- What it does: the only part of a spray drone's undercarriage that should touch the ground; it cushions, grips and saves the tube's paint.
- It sits on a level aluminium tube, 50 mm outside diameter, straight from x 315 to x 500 mm as measured from the aircraft's middle. It goes on over the tube's open end, before the undercarriage is put together.
- The tube's axis should stand 30 to 35 mm above the ground.
- Load: 1,470 N in a hard landing, often on gravel or a trailer bed.
- It must not creep along the tube.
- Sun, frost, spray chemicals.
- 400 a year.

A plain ring does all of this, except that it doesn't stand oily sprays and has yet to be tested on a sharp stone. It works whichever way round it turns. EPDM stands sun, frost and water-based chemicals, and is moulded in a simple tool that suits a few hundred pieces a year. Crop oils and oil-based concentrates swell it and would loosen its grip, so splashes of them must be washed off the same day.

The outside is moulded at 64 mm and grows to about 65 mm as the foot is stretched over the tube, which puts the tube's axis about 32.5 mm up and keeps its underside 7.5 mm off the ground. The bore is moulded at 48.5 mm and stretched by 3 % over the 50 mm tube. That grip holds the foot without glue or a clip, and soapy water lets it slide on by hand.

The length of 110 mm spreads the landing load to about 13 N per millimetre on flat ground. It also fits easily on the 185 mm straight. The outer edges are rounded to 3 mm, so that they don't catch and peel when the aircraft is dragged sideways.

The length doesn't help against a single stone, which can take the whole 1,470 N at one spot. On a tip 10 mm across that is about 19 MPa, which may cut through the 7.5 mm of rubber to the tube. Before the tool is made, press a sample on its tube onto a sharp stone with 1,470 N. If it is cut through, mould the outside at 68 mm and test again: that adds 2 mm of rubber and puts the axis 34.5 mm up, still within the 35 mm.

The part in build123d (millimetres):

```python
"""Foot. Its axis is z, which runs along the tube; its middle, z = 0, sits at x = 379 from the aircraft's middle."""

from build123d import *

FOOT_D = 64
FOOT_L = 110
LEG_GRIP = 48.5


def turned(profile):
    """A solid of revolution about z from its (diameter, z) outline."""
    with BuildPart() as part:
        with BuildSketch(Plane.XZ):
            Polygon(*[(d / 2, z) for d, z in profile], align=None)
        revolve(axis=Axis.Z)
    return part.part


half = FOOT_L / 2
with BuildPart() as foot:
    add(turned([(LEG_GRIP, -half), (FOOT_D, -half), (FOOT_D, half), (LEG_GRIP, half)]))
    fillet(foot.edges().filter_by(GeomType.CIRCLE).group_by(SortBy.RADIUS)[-1], 3)

result = foot.part
```
